This propeller turns anticlockwise, seen from above, under a motor and blows downward in a duct of 94.4 mm bore. Its nominal size is 3.5 inches. It seats against an 11 mm face, is centred by a 1.5 mm pin 3.5 mm long, and is held by two M2x10 screws 5 mm apart that need about 3 mm of thread in the motor. At 40,000 rpm it should give about 8.5 N for no more than 0.08 N m. It meets dust and the odd knock, and pilots change it in the field. We need 2,000 a year of this hand, and our moulding machine does not fill walls under 1 mm.

Blades that may be knocked should bend before they shatter, so I mould them in polycarbonate. Three blades on a 90 mm circle leave 2.2 mm to the duct.

The outer blade is 1.1 mm thick so that it fills. It has a round nose and tapers only at the trailing edge, to 0.35 mm. Toward the hub it swells to 2.35 mm at 9 mm radius and more inside the hub, which spreads the root's load. I estimate 8.7 N for 0.077 N m at 40,000 rpm, with 27 MPa at the root and 33 MPa in the blade, all to be tested.

The hub is 12.4 mm across at the motor and 6.8 mm high, so M2x10 screws keep 3.2 mm of thread. Its pilot hole is 4 mm deep, longer than the pin. Two more blind holes even out the hub's thick section. Moulded, and tapered for release, the pilot hole would leave walls of only 0.4 mm to the screw holes and 0.7 mm to the other blind holes. Our machine does not fill these. So the pilot hole is drilled after moulding, 1.55 mm wide, 4 mm deep and true to the hub. The moulded walls are at least 1.3 mm, and the drill leaves 0.5 mm beside the screw holes; the hub's filling must still be tested.

The hub's side widens downward by 1.5 degrees above and between the blades, where the upper mould half forms it. Under the blades only the lower half can, and a side that widened there too would catch it by about 0.1 mm. So under each blade the side narrows downward by 1.5 degrees. At the bottom it lies 0.4 mm further in there than between the blades.

The part in CadQuery (millimetres):

```python
"""Propeller CCW."""

from math import hypot, radians, sqrt, tan
import cadquery as cq

M2_CLEAR = 2.2
DRAFT = 0.75
PILOT_HOLE_D = 1.55
PILOT_L = 3.5
PROP_HUB_D, PROP_HUB_H, PROP_SCREW_PITCH, BLADES, BLADE_EDGE = 12.4, 6.8, 5, 3, 0.35
PROP_CORE_D, PROP_CORE_Y = 2, 2.7
BLADE = [(3, (4.75, -1.8), (-4.65, -4.7), 4.2, 0), (5.5, (4.5, -1.4), (-3.75, -4.85), 3.5, 0.1), (9, (5.25, -0.9), (-3.15, -5.05), 2.35, 0.3),
         (15, (7.9, -0.2), (-3, -5.4), 1.65, 0.4), (23, (9.7, 0.05), (-3.05, -5.45), 1.25, 0.45), (32, (8.75, -0.7), (-3.8, -4.85), 1.15, 0.35),
         (40, (5.75, -1.5), (-5.6, -4.55), 1.1, 0.25), (44, (3.65, -1.95), (-6.8, -4.4), 1.1, 0.2), (46, (2.5, -2.2), (-7.5, -4.3), 1.1, 0.15)]
AEROFOIL = [(0, 0), (0.02, 0.55), (0.08, 0.88), (0.3, 1), (0.6, 0.95), (0.83, 0.86), (0.93, 0.62), (1, 0)]
PROP_D = 90  # at 40,000 rpm it takes 0.077 N m


def cone_down(bottom_r, top_r, height):
    """A cone that goes down from z = 0, with its seam on -x, away from the first blade."""
    cone = cq.Solid.makeCone(bottom_r, top_r, height, cq.Vector(0, 0, -height))
    return cq.Workplane(obj=cone).rotate((0, 0, 0), (0, 0, 1), 180)


def core(points, d, z, depth):
    """Cores of moulded holes that go down from z and narrow to d at the bottom."""
    pin = cone_down(d / 2, d / 2 + depth * tan(radians(2 * DRAFT)), depth).val()
    return cq.Workplane().pushPoints([(x, y, z) for x, y in points]).eachpoint(lambda loc: pin.moved(loc))


def prop_screws():
    return [(PROP_SCREW_PITCH / 2, 0), (-PROP_SCREW_PITCH / 2, 0)]


def blade_point(station, share, rise=0):
    """The point (y, z) at that share of a section's chord from the leading edge, and rise above its middle line."""
    _, lead, trail, _, camber = station
    dy, dz = trail[0] - lead[0], trail[1] - lead[1]
    bow = 4 * share * (1 - share) * camber * hypot(dy, dz) / abs(dy)
    return lead[0] + dy * share, lead[1] + dz * share + rise + bow


def blade_section(station):
    radius, lead, trail, thickness, _ = station
    dy, dz = lead[0] - trail[0], lead[1] - trail[1]
    swell = thickness * hypot(dy, dz) / dy - BLADE_EDGE
    back, face = ([blade_point(station, share, s * (BLADE_EDGE + swell * full) / 2) for share, full in AEROFOIL] for s in (1, -1))
    parameters = [sqrt(share) for share, _ in AEROFOIL]
    return (
        cq.Workplane("YZ", origin=(radius, 0, 0))
        .spline(back, parameters=parameters)
        .lineTo(*face[-1])
        .spline(face[::-1], parameters=[1 - p for p in reversed(parameters)])
        .close()
        .val()
    )


def under_blade():
    """What is cleared from the hub's side beneath a blade, where only the lower mould half can form it: the side narrows downward there."""
    lean, low = PROP_HUB_H * tan(radians(2 * DRAFT)), -PROP_HUB_H - 1
    sections = []
    for station in BLADE[:3]:  # from just beyond the blade's edges, and wider below for release
        lead, trail = blade_point(station, -0.02), blade_point(station, 1.02)
        outline = [lead, trail, (trail[0] - lean, low), (lead[0] + lean, low)]
        sections.append(cq.Wire.makePolygon([cq.Vector(station[0], y, z) for y, z in outline], close=True))
    room = cq.Workplane(obj=cq.Solid.makeLoft(sections, True))
    return room.cut(cone_down(PROP_HUB_D / 2 - 2 * lean, PROP_HUB_D / 2, 2 * PROP_HUB_H))


def around_hub(body):
    """One copy of the body for each blade."""
    shape = body.val()
    return cq.Workplane().polarArray(0, 0, 360, BLADES).eachpoint(lambda loc: shape.moved(loc))


def make_propeller_ccw():
    # At full speed the blended root bears 27 MPa, and the blade 33 at most
    sections, room = [blade_section(station) for station in BLADE], under_blade()
    blade = cq.Workplane(obj=cq.Solid.makeLoft(sections)).intersect(cq.Workplane().cylinder(4 * PROP_HUB_H, PROP_D / 2))
    lean = PROP_HUB_H * tan(radians(2 * DRAFT))
    return (
        cone_down(PROP_HUB_D / 2 + lean, PROP_HUB_D / 2, PROP_HUB_H)
        .cut(around_hub(room))
        .union(around_hub(blade))
        .cut(cq.Workplane().circle(PILOT_HOLE_D / 2).extrude(-(PILOT_L + 0.5)))  # drilled after moulding, true to the hub
        .cut(core(prop_screws(), M2_CLEAR - 0.1, 0, PROP_HUB_H))
        .cut(core([(0, PROP_CORE_Y), (0, -PROP_CORE_Y)], PROP_CORE_D, 0, PROP_HUB_H - 1.5))  # cores that even out the hub
    )


result = make_propeller_ccw()
```
